The tyre gives a small classroom robot its grip and sets its distance per turn, so its rolling diameter must be 100 mm and well defined. Overall width is 26 mm.

It surrounds a finished PP wheel centre. Measured from the tyre's middle plane, that rim is 79 mm across at ±13 and 79.5 at the middle. A rib 85 mm across and 2 mm wide runs round the middle. On each side stand 30 teeth, 2.4 mm wide, reaching 8 mm out from the middle plane and 84.8 mm across, the two rows staggered by 6 degrees.

Each wheel carries 25 N. The tread pulls 2.9 N in normal running and up to 14.4 N when the robot pushes against a wall. Robots often turn on the spot. Smooth indoor floors; 4,000 a year.

I mould this tyre straight over the wheel centre in TPE. The soft material flows round the rib and the 60 teeth and is locked by shape, so the drive does not rest on adhesion alone. A stall puts 720/41 = 18 N on those teeth together.

The tread is crowned. It is 100 mm across at the middle and falls about 2 mm in radius towards rounded shoulders. The robot then rolls on the middle of the tyre, which defines the travel per turn and eases turning on the spot. The side walls slope in by 0.8 mm towards the tread.

The mould parts on the middle of the tread, and the line there is a band 0.4 mm wide and 0.15 high. The sprue must stay off the tread, so it enters the outer side wall 43 mm from the axis and is cut off on a flat 6.5 mm pad. The rubber is 7.5 mm thick over the rib and about 10 beside it, so it cools slowly.

The model, in FreeCAD:

```python
"""Tyre."""

import math
import FreeCAD as App
import Part
from FreeCAD import Vector

TYRE_D, TYRE_W, TYRE_CROWN, TYRE_SIDE_FALL, TYRE_EDGE_R = 100, 26, 2.1, 0.8, 1.5
MOULD_LINE_W, MOULD_LINE_H = 0.4, 0.15
GATE_PAD_D, GATE_PAD_AT = 6.5, (0, 43)  # where the sprue is cut off the outer side wall
RIM_D = 79
CORE_DRAFT = 1
ANCHOR_D, ANCHOR_RIB_T = 85, 2  # rib that keys the tyre sideways
ANCHORS, ANCHOR_W, ANCHOR_H = 30, 2.4, 8  # two staggered rows of teeth that drive the tyre


def slope(height, angle):
    return height * math.tan(math.radians(angle))


def half_section(*corners):
    """A section to revolve about Z, from corners (radius, z)."""
    points = [Vector(r, 0, z) for r, z in corners]
    return Part.Face(Part.makePolygon(points + points[:1]))


def make_teeth():
    tooth_from, tooth_to = rim - 1, ANCHOR_D / 2 - 0.1
    draft = slope(ANCHOR_H, CORE_DRAFT)
    # the wedge tapers along Y, and is then turned to stand along Z
    wedge = Part.makeWedge(
        tooth_from, 0, -ANCHOR_W / 2, -ANCHOR_W / 2 + draft, tooth_from + draft,
        tooth_to, ANCHOR_H, ANCHOR_W / 2, ANCHOR_W / 2 - draft, tooth_to - draft)
    teeth = []
    for side, stagger in ((1, 0), (-1, 180 / ANCHORS)):
        tooth = wedge.rotated(Vector(0, 0, 0), Vector(1, 0, 0), side * 90)
        for i in range(ANCHORS):
            teeth.append(tooth.rotated(Vector(0, 0, 0), Vector(0, 0, 1), stagger + i * 360 / ANCHORS))
    return teeth


half, tread, rim, line = TYRE_W / 2, TYRE_D / 2, RIM_D / 2, MOULD_LINE_W / 2
shoulder, side, crown = tread - TYRE_CROWN, half - TYRE_SIDE_FALL, tread - MOULD_LINE_H
rim_out, rib = rim + slope(half, CORE_DRAFT), ANCHOR_RIB_T / 2

tyre = half_section(
    (rim, -half), (shoulder, -side), (crown, -line), (tread, -line / 2), (tread, line / 2), (crown, line),
    (shoulder, side), (rim, half), (rim_out, rib), (ANCHOR_D / 2, rib), (ANCHOR_D / 2, -rib), (rim_out, -rib),
).revolve(Vector(0, 0, 0), Vector(0, 0, 1), 360)
shoulder_edges = [e for e in tyre.Edges if isinstance(e.Curve, Part.Circle) and abs(e.Curve.Radius - shoulder) < 1e-4]
tyre = tyre.makeFillet(TYRE_EDGE_R, shoulder_edges)

gate_pad = Part.makeCone(
    GATE_PAD_D / 2, GATE_PAD_D / 2 + TYRE_SIDE_FALL / 4, 2 * TYRE_SIDE_FALL, Vector(*GATE_PAD_AT, -half))
tyre = tyre.fuse(gate_pad).removeSplitter()

result = tyre.cut(make_teeth())
Part.show(result)
```
